The diesel tank of a tunnel machine feeds a 170 kW engine and takes back what the engine doesn't burn. Each line needs a connection on the tank's side wall.

- The wall is flat mild steel, 5 mm thick, and will be drilled to match the part's bore.
- The two connections sit side by side, 60 mm between centres.
- The hose end must stay clear of the heat-affected wall, and at most 50 mm may stand out.
- The hose drawn for each line is 16 mm across outside.
- Flow: about 45 litres an hour burnt, and several times that in circulation. No pressure beyond the tank's head.
- Vibration, and a pull from the hose.
- Needed: 12 a year.

This is a piece of tube, sawn to length, beaded near its free end and welded square onto the wall. S235 matches the tank and welds to it without trouble.

The size is 17.2 × 2.6 mm, which leaves a 12 mm bore. At 45 litres an hour fuel moves at 0.11 m/s, so even five times that flow is slow. The 2.6 mm wall is thick enough for a sound fillet weld onto 5 mm plate, and stiff against the hose's pull.

At 40 mm long it keeps the hose end away from the weld and stays within the 50 mm. Over the stubs the hoses are about 25 mm across, which leaves 35 mm between them for the clips. Nothing is turned or threaded.

On a smooth end a hose that is shaken and pulled can creep off and drain the tank. So a weld bead runs right round the tube, 5 mm from the free end, dressed smooth to 19 mm across, which is 0.9 mm proud of the tube.

A hose 16 mm across outside won't go over a 17.2 mm tube. The designer of the fuel lines is asked for fuel hose of 16 mm bore instead, about 24 mm outside, and for runs spaced to suit. Push the hose on 30 mm, so that it ends 10 mm short of the wall, and set its clip, up to 12 mm wide, between the bead and the wall.

CAD program (CadQuery, mm):

```python
"""Fuel tank stub."""

import cadquery as cq

FUEL_PORTS_D, FUEL_PORTS_WALL = 17.2, 2.6
STUB_L = 40
BEAD_D, BEAD_R, BEAD_END = 19, 3, 5  # the bead's diameter, its crown's radius, and its middle's distance from the free end

# A dressed weld bead keeps the hose on; it comes first, so that the tube's bore is cut clear through it
bead = (
    cq.Workplane("XY")
    .moveTo(STUB_L - BEAD_END, BEAD_D / 2 - BEAD_R)
    .circle(BEAD_R)
    .revolve(360, (0, 0, 0), (1, 0, 0))
)
rod = cq.Workplane("YZ").circle(FUEL_PORTS_D / 2).extrude(STUB_L)
bore = cq.Workplane("YZ").circle(FUEL_PORTS_D / 2 - FUEL_PORTS_WALL).extrude(STUB_L)

result = bead.union(rod).cut(bore)
```
